Fixed half of an over-centre latch on the front of a tool chest, with the place for a padlock.

- Datum: y up from the lid's seam, z out from the case's face, x from the latch's middle.
- Flat room on the case: y = 0 down to -50.
- Lever: 11 mm wide, on a 2.5 mm pin at y = -14.5, z = 5.5. It swings up 125°; shut, it needs a stop behind it.
- A wire loop from the lever runs up past both sides of this part, with 16.8 mm clear between its legs.
- The lever has a slot 2 mm wide on its centre line. Around y = -33 its shut face lies about 5.5 mm out.
- A 6 mm padlock shackle must block the shut lever.
- The pin pulls upward with 300 N, and about 400 N as the lever passes centre.
- Wet and dirt; 100,000 a year.

The pin's cheeks, the stop and the padlock eye can all come from one strip of DC01, 1 mm thick.

A hat section 13.4 mm wide fits between the loop's legs. Its lower part is cut down to two cheeks, 11.4 mm apart, which hold the pin and leave the lever 0.2 mm a side. At 400 N each cheek bears 200/(2.5 × 1) = 80 MPa.

The flat plate below the cheeks is the lever's stop. A slit down its middle lets the two halves close up as the hat is formed.

The padlock eye is turned up from the plate's middle. It is 1 mm thick in the lever's 2 mm slot, with a 7 mm hole centred 8.8 mm out, so the shackle passes just in front of the shut lever.

Two 4.2 mm holes, 13 mm to either side, take the rivets. The part is made in a progressive die, tumbled and chrome plated.

The model, in CadQuery:

```python
"""Latch base."""

from math import hypot
import cadquery as cq

FIT_T, FIT_R = 1, 0.5                             # strip, inside radius
RIVET_HOLE = 4.2
LATCH_HALF = 19
LATCH_RIVET_X = 13
HUMP_X, HUMP_H, HUMP_END, CHEEK_END = 6.7, 7.8, -8.8, -18.5
BASE_TOP, BASE_RIVET_Y = -1, -18.3
BASE_SIDE = [(LATCH_HALF, BASE_TOP), (LATCH_HALF, -22.5), (16.3, -26), (11.7, -43)]
EYE_Y, EYE_Z, EYE_D, EYE_HOLE = -33.5, 8.8, 11, 7                    # takes a 6 mm padlock shackle
PIVOT, PIVOT_D, PIVOT_EAR = (0, -14.5, 5.5), 2.5, 3.1
LOOP_X = 9.6


def strip(low, high, points, inside, outside):
    """Bent strip from low to high along y. Its section runs through the (x, z) points, and is rounded
    at the inside and outside corners of its bends."""
    body = cq.Workplane("XZ", origin=(0, high, 0)).polyline(points).close().extrude(high - low)
    for corners, radius in ((inside, FIT_R), (outside, FIT_R + FIT_T)):
        body = (
            body.edges("|Y")
            .filter(lambda e: any(hypot(e.Center().x - x, e.Center().z - z) < 1e-3 for x, z in corners))
            .fillet(radius)
        )
    return body


def block(xs, ys, zs):
    """The box between two x, two y and two z."""
    size = [abs(b - a) for a, b in (xs, ys, zs)]
    return cq.Workplane().box(*size, centered=False).translate((min(xs), min(ys), min(zs)))


def hump(low, high):
    """The hat section, from low to high along y."""
    x, h = HUMP_X - FIT_T, HUMP_H - FIT_T
    under = [(-LOOP_X, 0), (-x, 0), (-x, h), (x, h), (x, 0), (LOOP_X, 0)]
    over = [(LOOP_X, FIT_T), (HUMP_X, FIT_T), (HUMP_X, HUMP_H),
            (-HUMP_X, HUMP_H), (-HUMP_X, FIT_T), (-LOOP_X, FIT_T)]
    return strip(
        low, high, under + over,
        inside=[(-x, h), (x, h), (HUMP_X, FIT_T), (-HUMP_X, FIT_T)],
        outside=[(-x, 0), (x, 0), (HUMP_X, HUMP_H), (-HUMP_X, HUMP_H)],
    )


foot, gap, inner = HUMP_X + 2 * FIT_R, 1.2, 3.4

# its halves close up under the lever as the hump is formed
part = (
    cq.Workplane()
    .polyline([(-x, y) for x, y in BASE_SIDE] + BASE_SIDE[::-1])
    .close()
    .extrude(FIT_T)
    .edges("|Z")
    .fillet(2.5)
)
for half, end in ((foot, CHEEK_END - gap), (inner, EYE_Y - EYE_D / 2 - gap), (0.2, BASE_SIDE[-1][1])):
    part = part.cut(block((-half, half), (end, 0), (0, FIT_T)))
rivets = (
    cq.Workplane()
    .pushPoints([(-LATCH_RIVET_X, BASE_RIVET_Y), (LATCH_RIVET_X, BASE_RIVET_Y)])
    .circle(RIVET_HOLE / 2)
    .extrude(FIT_T)
)
part = part.cut(rivets)

part = part.union(hump(CHEEK_END, BASE_TOP))
part = part.cut(block((-foot, foot), (CHEEK_END, HUMP_END), (PIVOT[2], HUMP_H)))

# cheeks for the pin
for x in (-HUMP_X, HUMP_X - FIT_T):
    part = part.union(cq.Workplane("YZ", origin=(x, PIVOT[1], PIVOT[2])).circle(PIVOT_EAR).extrude(FIT_T))
part = part.cut(cq.Workplane("YZ", origin=PIVOT).circle(PIVOT_D / 2 + 0.05).extrude(LATCH_HALF, both=True))

# padlock eye, turned up from the plate
t = FIT_T / 2
part = part.union(
    strip(
        EYE_Y - EYE_D / 2, EYE_Y + EYE_D / 2,
        [(-inner, 0), (t, 0), (t, EYE_Z), (-t, EYE_Z), (-t, FIT_T), (-inner, FIT_T)],
        inside=[(-t, FIT_T)],
        outside=[(t, 0)],
    )
)
eye = cq.Workplane("YZ", origin=(0, EYE_Y, EYE_Z))
part = part.union(eye.circle(EYE_D / 2).extrude(t, both=True))
part = part.cut(eye.circle(EYE_HOLE / 2).extrude(FIT_T, both=True))

result = part
```
